Design the sheet for the stator stack of an eight-pole, three-phase servo motor. The stack is 100 mm long, and the flux alternates at up to 300 Hz.

From the axis outward: the rotor is 71 mm in diameter and needs 0.5 mm of running clearance. The housing's bore is 120 H6 and is shrunk on hot; it must still grip at 130 °C, growing 1.37 µm/K more than the stack.

No slot may hold two phases. Each slot takes 60 wires of 0.9 mm, pulled in axially by machine through the slot's mouth, plus a 0.25 mm liner and a closing wedge.

The stack is welded along its outside, and no bead may touch the housing. Two sleeved brake leads must cross the stack and be laid in from outside, in a channel at least 4 mm wide and deep.

Each motor uses a full stack; we build 5,000 motors a year.

At 300 Hz thick sheet would run hot, so this is 0.35 mm M270-35A, 286 to a stack. That makes 1.43 million a year, from a progressive die.

Eight poles and three phases, with one phase to a slot, give 24 slots. Teeth have parallel flanks 5 mm apart. Three teeth feed each pole and the flux splits both ways behind them, so the back needs about 3 x 5/2 = 7.5 mm; it has 7.7. Each slot offers about 90 mm² behind its lips for 38 mm² of copper, and its round floor suits a folded liner. The mouth is 2.6 mm wide.

The outside is 120.2 js7. The loosest fit is 0.16 mm tight and lets go near 135 °C. Holding ±0.02 mm takes a carbide die.

Six notches of 1.5 mm radius keep the welds below the surface. The leads' notch, 4.4 mm wide and 4.5 deep, lies behind a tooth and leaves 5.5 mm of back there.

CAD program (CadQuery, mm):

```python
"""Stator lamination."""

import math
import cadquery as cq

STATOR_SHEET_T = 0.35
STATOR_D, STATOR_BORE = 120, 72
SHRINK_FIT = 0.2  # the housing outgrows the stack by 1.37 um/K: it goes on at 200 C, and at 130 C the loosest fit still grips
SLOTS, TOOTH_W, SLOT_MOUTH = 24, 5, 2.6  # one slot for each pole and phase, so that no slot holds two phases
SLOT_ANGLE = 360 / SLOTS
SLOT_NECK, SLOT_TOP, SLOT_CENTRE = 36.8, 37.8, 48.6
SLOT_R = SLOT_CENTRE * math.sin(math.radians(SLOT_ANGLE / 2)) - TOOTH_W / 2  # the round floor runs into both teeth
SLOT_FLOOR = SLOT_CENTRE + SLOT_R
WELD_NOTCHES, WELD_NOTCH_R = 6, 1.5
LEAD_NOTCH_ANGLE, LEAD_NOTCH_R, LEAD_NOTCH_W = -2.5 * SLOT_ANGLE, 57.8, 4.4  # behind a tooth; the brake's sleeved leads are laid in it


def polar(r, angle):
    return r * math.cos(math.radians(angle)), r * math.sin(math.radians(angle))


def both_sides(half):
    return half + [(x, -y) for x, y in half[::-1]]


def lean(height, angle):
    return height * math.tan(math.radians(angle))


def slot_half(x):
    """Half the slot's width at x, between teeth with parallel flanks."""
    return lean(x, SLOT_ANGLE / 2) - TOOTH_W / 2 / math.cos(math.radians(SLOT_ANGLE / 2))


def slot_shape(lip):
    """The slot through the points of one lip, along the tooth and round the floor."""
    x, y = polar(SLOT_R, 90 + SLOT_ANGLE / 2)
    side = [*[p[:2] for p in lip], (SLOT_CENTRE + x, y)]
    flanks = both_sides(side[::-1])
    slot = (
        cq.Workplane("XY")
        .polyline(flanks)
        .threePointArc((SLOT_FLOOR, 0), flanks[0])
        .close()
        .extrude(STATOR_SHEET_T)
    )
    for x, _, radius in lip:
        slot = slot.edges("|Z").filter(lambda e: abs(e.Center().x - x) < 0.01).fillet(radius)
    return slot


SLOT_LIP = [(STATOR_BORE / 2 - 1.5, SLOT_MOUTH / 2, 0.5), (SLOT_NECK, SLOT_MOUTH / 2, 0.3), (SLOT_TOP, slot_half(SLOT_TOP), 0.3)]
LEAD_NOTCH = (LEAD_NOTCH_R, STATOR_D / 2 + 0.5)

lamination = (
    cq.Workplane("XY")
    .circle((STATOR_D + SHRINK_FIT) / 2)
    .circle(STATOR_BORE / 2)
    .extrude(STATOR_SHEET_T)
)

slot = slot_shape(SLOT_LIP)
for k in range(SLOTS):
    lamination = lamination.cut(slot.rotate((0, 0, 0), (0, 0, 1), k * SLOT_ANGLE))

weld_seams = (
    cq.Workplane("XY")
    .polarArray(STATOR_D / 2, SLOT_ANGLE / 2, 360, WELD_NOTCHES)
    .circle(WELD_NOTCH_R)
    .extrude(STATOR_SHEET_T)
)
lead_notch = (
    cq.Workplane("XY")
    .center(sum(LEAD_NOTCH) / 2, 0)
    .slot2D(LEAD_NOTCH[1] - LEAD_NOTCH[0] + LEAD_NOTCH_W, LEAD_NOTCH_W)
    .extrude(STATOR_SHEET_T)
    .rotate((0, 0, 0), (0, 0, 1), LEAD_NOTCH_ANGLE)
)

result = lamination.cut(weld_seams).cut(lead_notch)
```
